Inside a robot's sheet body, small corner pieces join the 2 mm side panels to skins 1.5 mm thick, to a 4 mm rear panel and to an inner tray, always at a right angle. Each sheet is held by one M3 screw from outside, and each screw's axis lies 18 mm from the outer face of the other sheet's seat; the screw ends reach up to 5 mm past the sheet. The joints carry the weight of the panels and knocks from brushwood, are undone for service, and 220 pieces a year are needed for both left and right corners.

At 220 a year, the cheapest right angle is one that already exists. I saw 16 mm lengths from extruded 25 × 25 × 4 mm 6063 angle, and the only other work is two tapped holes.

The 4 mm leg gives an M3 screw up to eight turns of thread, so no loose nut has to be held inside a closed body. Each hole lies 18 mm from the outer corner and in the middle of the length. That leaves 5.5 mm of metal beyond the hole towards the leg's end and 6.5 mm to each sawn face.

Both legs are tapped alike. The piece therefore has no left or right hand, and fits any corner whichever way it is picked up. The screws cross the legs far enough apart that their ends cannot meet.

The model, in build123d:

```python
"""Skin angle."""

from build123d import *

ANGLE_LEG, ANGLE_T, ANGLE_L, ANGLE_HOLE = 25, 4, 16, 18


def facing(at, way):
    return Location(Plane(at, z_dir=way))


def angle_holes(stations):
    return [mouth for z in stations for mouth in (facing((ANGLE_HOLE, 0, z), (0, -1, 0)), facing((0, ANGLE_HOLE, z), (-1, 0, 0)))]


start = -ANGLE_L / 2
end = ANGLE_L / 2
stations = [0]

with BuildPart() as angle:
    with BuildSketch(Plane.XY.offset(start)):
        Rectangle(ANGLE_LEG, ANGLE_T, align=Align.MIN)
        Rectangle(ANGLE_T, ANGLE_LEG, align=Align.MIN)
    extrude(amount=end - start)
    with Locations(*angle_holes(stations)):
        Hole(3 / 2, ANGLE_T + 1)  # M3

result = angle.part
```
